A pick robot's arm needs a fixed end to its downward swing: its hub, with a flat 46 mm from the shoulder axis, must meet a 40 × 48 × 10 mm rubber pad at 99° below horizontal and metal at 102°, with up to 20 kN on the hub. The part stands against a 20 mm wall whose face is 85 mm from the axis and whose lower edge is 8 mm above it; measured up from the axis, the wall has a 9 mm hole at 44 mm and a 6 mm dowel at 22 mm, both in the arm's mid-plane, and an M8 thread at 36 mm, 28 mm toward the side plate. That plate lies 60 mm from the mid-plane and carries a 10 mm pin, 15 mm long, 14 mm from the wall's face and 42 mm below the axis; 80 are needed a year.

The hub strikes about 46 mm below the wall's edge, so the block hangs and wants to tip: 20 kN × 46 mm = 920 Nm. Two M8 screws, 36 and 28 mm above that edge, hold 25 × (36 + 28) = 1,600 Nm at 25 kN each. The pin in the side plate shares the load, so the block runs to within 0.2 mm of that plate.

It is milled from 6061 as a plain 32 × 116 mm section. The lower end slants by 12°, so that the hub's flat lies full on it at 102°.

A channel 54 mm wide holds the 48 mm pad and gives it room to bulge. Its floor is tilted by 9°, parallel to the hub at first touch. Metal lands stay on both sides, so a worn pad doesn't move the end of travel. The pin's hole is 10.1 mm, because wall and dowel already locate the block. The second screw's head is sunk 14 mm, above the channel.

CAD program (OpenSCAD, mm):

```openscad
// Lower stop. z = 0 is the arm tube's plane; the block reaches to the side plate.

$fn = 96;
eps = 0.01;

SHOULDER_X = 250;
TUBE_Z = 135;
ARM_DOWN = 102;
CLEAR_8 = 9;
SINK_8 = 14;
LEAD = 0.5;  // lead-in chamfer
DOWEL_D = 6;
DOWEL_DEEP = 8;
SIDE_Z = 195;
WALL_X = 155;
WALL_T = 20;
PAD_TRAVEL = 3;  // degrees from the first touch to the lands
PAD_DOWN = ARM_DOWN - PAD_TRAVEL;
STOP_W = 64;
CHANNEL_W = 54;
PAD_FROM = 26;
PAD_L = 40;
PAD_T = 10;
STOP_SCREW_Y = 44;
STOP_T = 32;
STOP_HALF = 58;
STOP_DOWEL_Y = 22;
STOP_PLAY = 0.2;
STOP_SIDE_SCREW = [36, 28];
STOP_GRIP = 18;
PIN_AT = [14, -42];
PIN_L = 24;
PIN_DEEP = 9;
PIN_HOLE = 10.1;
HUB_R = 46;

STOP_X = WALL_X + WALL_T / 2;
STOP_END = SIDE_Z - STOP_PLAY - TUBE_Z;

function polar(radius, angle, centre = [0, 0]) =
    centre + radius * [cos(angle), sin(angle)];

function unit(v) = v / norm(v);

// Points of the arc that rounds corner p between its neighbours, counterclockwise.
function corner_arc(before, p, after, radius) =
    let (
        u = unit(before - p),
        v = unit(after - p),
        half = acos(u * v) / 2,
        centre = p + unit(u + v) * radius / sin(half),
        start = p + u * radius / tan(half) - centre,
        from = atan2(start[1], start[0]),
        sweep = 180 - 2 * half,
        steps = ceil($fn * sweep / 360)
    )
    [for (i = [0 : steps]) polar(radius, from + sweep * i / steps, centre)];

// A fitting bore with its lead-in, down from z = 0.
module seat(diameter, depth) {
    r = diameter / 2;
    rotate_extrude()
        polygon([[0, -depth], [r, -depth], [r, -LEAD], [r + LEAD + eps, eps], [0, eps]]);
}

// A convex polygon through corners [x, y, radius], counterclockwise.
module rounded(corners) {
    n = len(corners);
    xy = [for (c = corners) [c[0], c[1]]];
    polygon([
        for (i = [0 : n - 1])
            each corners[i][2] == 0
                ? [xy[i]]
                : corner_arc(xy[(i + n - 1) % n], xy[i], xy[(i + 1) % n], corners[i][2])
    ]);
}

// A point beside the hub's lower flat with the arm so far down, from the cross wall's face.
function under_hub(along, angle, off = 0) =
    polar(HUB_R + off, -angle - 90, polar(along, -angle, [SHOULDER_X - STOP_X, 0]));

// Open at both ends and wider than its pad, which so has room to bulge.
module pad_channel() {
    translate(under_hub(PAD_FROM + PAD_L / 2, PAD_DOWN, PAD_T))
        rotate([0, 0, -PAD_DOWN])
            translate([-2 * PAD_L, 0, -CHANNEL_W / 2])
                cube([4 * PAD_L, 2 * PAD_T, CHANNEL_W]);
}

// A plain block, whose lower end slants as the hub's flat does.
module lower_stop_outline() {
    flat = under_hub(0, ARM_DOWN);
    slope = tan(ARM_DOWN - 90);
    heel_x = flat[0] - (flat[1] + STOP_HALF) * slope;
    knee_y = flat[1] - (flat[0] - STOP_T) / slope;
    rounded([
        [0, -STOP_HALF, 2],
        [heel_x, -STOP_HALF, 1],
        [STOP_T, knee_y, 0],
        [STOP_T, STOP_HALF, 5],
        [0, STOP_HALF, 0]
    ]);
}

// A bore along +x.
module bore_x(diameter, length) {
    rotate([0, 90, 0])
        cylinder(d = diameter, h = length);
}

difference() {
    translate([0, 0, -STOP_W / 2])
        linear_extrude(STOP_W / 2 + STOP_END)
            lower_stop_outline();

    pad_channel();

    translate([-eps, STOP_SCREW_Y, 0])
        bore_x(8, STOP_T + 2 * eps);

    translate([-eps, STOP_DOWEL_Y, 0])
        bore_x(DOWEL_D, DOWEL_DEEP + 1 + eps);

    translate([0, STOP_SIDE_SCREW[0], STOP_SIDE_SCREW[1]]) {
        translate([-eps, 0, 0])
            bore_x(CLEAR_8, STOP_T + 2 * eps);
        translate([STOP_GRIP, 0, 0])
            bore_x(SINK_8, STOP_T - STOP_GRIP + eps);
    }

    translate([PIN_AT[0], PIN_AT[1], STOP_END])
        seat(PIN_HOLE, PIN_L - PIN_DEEP + 1);
}
```
